Design the upright wall that stands across the roof of a simulator cab, behind the driver's hatch. It ties an overhead truss to the cab and backs the driver's headrest.

Heights are above the hall floor, x from the cab's centreline. The aluminium roof's top surface is at 1,964 mm where the wall's rear face meets it. The wall is welded to it, and to two upright wedges behind it whose outer faces are at x = ±523.

A 6 mm lattice plate lies on the rear face. Its M8 bolts sit at x = −440, 0 and 440, height 2,116 mm, and end no more than 12 mm beyond the lattice. On the front a foam headrest 260 mm wide is glued on between 2,025 and 2,100 mm.

Truss and lattice weigh under 15 kg. The truss is also bolted to the tops of three display pods, 2,600 mm up and about 75 kg each, which lean on it. All of them move at up to 0.4 g. We build 20 a year, for indoor use.

Truss, lattice and pods are 240 kg, which at 0.4 g push with 940 N. Even if this wall took all of that at the pods' tops, 636 mm above the roof, the 600 N m would bend its 1,046 x 10 mm foot with only 34 MPa, and 6061 keeps about 110 MPa beside a weld. So strength doesn't decide this wall. Threads and welds do.

I make it a flat rectangle of 10 mm 6061-T6, laser-cut and then drilled in a jig. Ten millimetres holds a full M8 thread, 1.25 diameters deep, so the lattice bolts need no nuts behind the headrest.

The plate runs 1,046 mm across, to the outer faces of both wedges, which brace it against fore-and-aft push. It rises from the roof at 1,964 mm to 2,140 mm. That leaves 24 mm above the bolt centres and gives the headrest its whole glued height. There are no folds, and no openings but the three bolt holes. The plate is coated after it has been welded to the roof.

The part in FreeCAD (millimetres):

```python
"""Bulkhead, drawn lying flat: x from the cab's centreline, y up from the hall floor, z from the wall's front face to its rear face."""

from math import cos, radians, tan
import FreeCAD as App
import Part
from FreeCAD import Vector

FRAME = 10
SKIN = 2
EYE_Y = -590
CAB_HALF = 535
CAB_REAR = -1030
CAB_TOP = 2008
ROOF_FALL = 7
LATTICE_FOOT = 2090
BULKHEAD_BOLTS = [(x, 2116) for x in (-440, 0, 440)]


def eaves(y):
    return CAB_TOP - (y - CAB_REAR) * tan(radians(ROOF_FALL))


FRAME_X = CAB_HALF - SKIN - FRAME  # outer faces of the wedges


def roof_top(y):
    return eaves(y) + FRAME / cos(radians(ROOF_FALL))


bottom = roof_top(EYE_Y)
plate = Part.makeBox(2 * FRAME_X, LATTICE_FOOT + 50 - bottom, FRAME, Vector(-FRAME_X, bottom, 0))
holes = [Part.makeCylinder(8 / 2, FRAME, Vector(x, y, 0)) for x, y in BULKHEAD_BOLTS]

result = plate.cut(holes)
Part.show(result)
```
